Two microswitches end the stroke of our torch lifter, one near each end. Design the piece on the moving block that works them both.

The block's rear face runs up and down 9 mm in front of a fixed plate that carries the switches. The block is 70 mm high. Each switch has a roller 4.8 mm in diameter and 3 mm wide, whose mid-width is 5.8 mm from the block's face. The rollers are pressed sideways, toward the right. To be fully pressed they must be pushed to a line 2.35 mm left of the lifter's centre; free, they stand 2.4 mm farther left.

Each switch trips 5 mm before the block's hard stop and must stay pressed up to that stop. With the block on the stop, the pressed roller's centre is 6.7 mm from the block's mid-height, toward that stop. The block moves at 2 m/min, and overrunning must never crush a switch. 60 a year.

I use a flat cam that slides past the rollers rather than running into them head-on, so overtravel can't harm a switch.

It is laser cut from 8 mm S235. In the 9 mm gap that leaves 1 mm to the fixed plate and covers the roller's full width. The working edge has a straight crest, 20 long, on the pressed line. At each end a 30 degree ramp falls away by 4 mm. A free roller stands only 2.4 mm proud, so it always meets the ramp and never the corner.

The switch trips as its roller nears the top of the ramp. Within the last 5 mm the roller reaches the crest, and it stays down to the stop. The cam is the same upward and downward, so one piece serves both switches.

Two countersunk M3 holes, 14 mm apart, fix it with the heads flush, since there's no room for them in the gap. Zinc plating protects the edge.

The part in build123d (millimetres):

```python
"""Striker, drawn lying flat: x = 0 is the pressed line, 2.35 left of the lifter's centre, y runs along the stroke from the block's mid-height, and z = 0 is the block's rear face."""

from math import radians, tan
from build123d import *

PX = (1, 0, 0)
PY = (0, 1, 0)
PZ = (0, 0, 1)
NZ = (0, 0, -1)
CLEAR = {3: 3.4, 4: 4.5, 5: 5.5, 6: 6.6, 8: 9.0, 10: 11.0, 12: 13.5}
STRIKER_FLAT, STRIKER_W, STRIKER_T, STRIKER_RAMP, STRIKER_HOLES = 20, 14, 8, (4, 30), [(-7, -7), (-7, 7)]  # the ramp's height and angle


def at(x=0, y=0, z=0, up=PZ, right=None):
    """A place whose z axis points along up, and whose x axis along right."""
    return Location(Plane((x, y, z), right or (PY if abs(up[0]) > 0.9 else PX), up))


def rod(d, starts, way, length, mode=Mode.ADD):
    with Locations(*[at(*start, up=way) for start in starts]):
        Cylinder(d / 2, length, align=(Align.CENTER, Align.CENTER, Align.MIN), mode=mode)


def holes(d, starts, way, depth):
    rod(d, starts, way, depth, Mode.SUBTRACT)


def countersunk(m, starts, way, depth):
    """Holes for ISO 10642 screws."""
    holes(CLEAR[m], starts, way, depth)
    with Locations(*[at(*start, up=way) for start in starts]):
        Cone(1.12 * m, 0, 1.12 * m, align=(Align.CENTER, Align.CENTER, Align.MIN), mode=Mode.SUBTRACT)


def outline(points, radius=0, plane=Plane.XY):
    """A polygon; a point's third number rounds that corner."""
    with BuildSketch() as sketch:
        with BuildLine():
            Polyline(*[p[:2] for p in points], close=True)
        make_face()
        for x, y, *r in points:
            if r := r[0] if r else radius:
                fillet(sketch.vertices().sort_by_distance((x, y, 0))[0], r)
    return plane * sketch.sketch


drop, angle = STRIKER_RAMP
crest, end = STRIKER_FLAT / 2, STRIKER_FLAT / 2 + drop / tan(radians(angle))
with BuildPart() as cam:  # its crest is x = 0; it passes beside the switches, so it can't crush them
    extrude(outline([(-STRIKER_W, -end), (-drop, -end), (0, -crest), (0, crest), (-drop, end), (-STRIKER_W, end)]), amount=STRIKER_T, dir=PZ)
    countersunk(3, [(x, y, STRIKER_T) for x, y in STRIKER_HOLES], NZ, STRIKER_T)

result = cam.part
```
